This bracket carries an ultrasonic range finder on a micro servo, which sweeps it 90 degrees each way at the nose of a robot car.

Datum: the servo's axis, at the top of its horn, looking toward -x. The horn's arm points to -x and ends at 19.5 mm. It has M2 holes at 0, 12 and 17 mm, and the one at 0 takes the servo's centre screw.

The range finder is a 45 x 20 mm board with screw holes 41 x 17 mm apart. Two cans, 16 mm across, 12 mm long and 26 mm apart, stand on its front. Four pins leave its lower edge, and their plugs reach 14 mm below that edge.

Wire plugs on a board behind the servo stand up to 5 mm below the datum, within your sweep. Pupils may push the top with 10 N. We build 2,000 a year.

The bracket needs an upright face for the cans and a flat foot for the horn. I mould both as one piece in ABS.

The face is a 2.5 mm T. Its bar is 59 x 32 mm, on a stem 21 mm wide. The eyes sit 42 mm up, so the plugs hang behind the stem and clear the foot. The stem ends 3.5 mm below the datum, still above the tops of the wire plugs. The cans pass 16.6 mm openings and stand 0.3 mm proud. The board screws to four posts.

The foot is 2 mm thick at the axis and takes all three screws. Two gussets, 15 mm high at the face, run on past the centre screw, so the horn's thin arm isn't bent alone. With 10 N at the top edge, the section at that screw sees 10 x 56 / 20.6 = 27 MPa.

The mould parts at the back of the face. One slide forms the foot's underside and holes.

The part in build123d (millimetres):

```python
"""Head."""

import math
from build123d import *

UP = (Align.CENTER, Align.CENTER, Align.MIN)
SIDES = (-1, 1)  # left, right
DRAFT, SEAT_DRAFT = 1, 0.6
ROOT_R = 0.6  # inside corners of mouldings
M2_HOLE = 2.2
POST_PILOT = 1.45
HORN_HOLES = (12, 17)
HEAD_FACE, HEAD_T, HEAD_CORNER = 25, 2.5, 2
BAR_W, BAR_H, STEM_W, STEM_H, STEM_DROP = 59, 32, 21, 30, 3.5
EYE_Z, EYE_PITCH, EYE_PLAY = 42, 26, 0.6  # the HC-SR04's pitch
FOOT_T, FOOT_W, FOOT_END_D, FOOT_HOLES = 2, 17, 9.6, (0, *HORN_HOLES)
GUSSETS, GUSSET_PITCH = [(HEAD_T - HEAD_FACE, 1.5, 15), (2, 1, 6)], 6.4  # x, thickness and height at the plate and past the pan axis
POST_D, POST_PITCH = 4.2, (41, 17)  # the corner holes of the HC-SR04 range finder
CAN_OD = 16
CAN_L = 12
CAN_PROUD = 0.3
SONAR_X = CAN_L - HEAD_FACE - CAN_PROUD
POSTS = [(a * POST_PITCH[0] / 2, EYE_Z + b * POST_PITCH[1] / 2) for a in SIDES for b in SIDES]

back = HEAD_T - HEAD_FACE
with BuildPart() as foot:  # it reaches over the horn's hub, where the centre screw clamps it, so that the thin arm is not bent alone
    with BuildSketch():
        Polygon((back, -FOOT_W / 2), (0, -FOOT_END_D / 2), (0, FOOT_END_D / 2), (back, FOOT_W / 2), align=None)
        Circle(FOOT_END_D / 2)
    extrude(amount=2 * FOOT_T)
    split(bisect_by=Plane((0, 0, FOOT_T), z_dir=(math.tan(math.radians(DRAFT / 2)), 0, 1)), keep=Keep.BOTTOM)
    for side in SIDES:  # the gussets run on past the centre screw, and carry a bump into the hub
        for x, wide, high in GUSSETS:
            with BuildSketch(Plane.YZ.offset(x)):
                with Locations((side * GUSSET_PITCH / 2, FOOT_T / 2)):
                    Rectangle(wide, high - FOOT_T / 2, align=(Align.CENTER, Align.MIN))
        loft()
bar_under, top = STEM_H - STEM_DROP, STEM_H - STEM_DROP + BAR_H
half = [(STEM_W / 2, -STEM_DROP), (STEM_W / 2, bar_under), (BAR_W / 2, bar_under), (BAR_W / 2, top)]
with BuildPart() as head:
    with BuildSketch(Plane.YZ.offset(back)) as tee:
        Polygon(*half, *[(-y, z) for y, z in half[::-1]], align=None)
        fillet([v for v in tee.vertices() if abs(v.X) > STEM_W], HEAD_CORNER)
        fillet([v for v in tee.vertices() if abs(v.X) < STEM_W], HEAD_CORNER / 2)
    extrude(amount=-HEAD_T, taper=DRAFT)
    with BuildSketch(Plane.YZ.offset(back)):
        with Locations(*[(side * EYE_PITCH / 2, EYE_Z) for side in SIDES]):
            Circle((CAN_OD + EYE_PLAY) / 2)
    extrude(amount=-HEAD_T, taper=-2 * DRAFT, mode=Mode.SUBTRACT)
    with BuildSketch(Plane.YZ.offset(back)):  # posts for the range finder
        with Locations(*POSTS):
            Circle(POST_D / 2)
    extrude(amount=SONAR_X - back, taper=DRAFT)
    fillet(head.edges().filter_by(GeomType.CIRCLE).filter_by(lambda e: abs(e.radius - POST_D / 2) < 0.01), ROOT_R)
    with BuildSketch(Plane.YZ.offset(SONAR_X)):
        with Locations(*POSTS):
            Circle(POST_PILOT / 2 + 0.05)
    extrude(amount=back - SONAR_X, taper=SEAT_DRAFT, mode=Mode.SUBTRACT)
    add(foot.part)
    fillet([e for e in head.edges().filter_by(Plane.YZ) if abs(e.center().X - back) < 0.01 and abs(e.center().Y) < STEM_W / 2 - 1 and -1 < e.center().Z < bar_under], ROOT_R)
    with Locations(*[(-r, 0, 0) for r in FOOT_HOLES]):
        Cylinder(M2_HOLE / 2, 2 * FOOT_T, align=UP, mode=Mode.SUBTRACT)

result = head.part
```
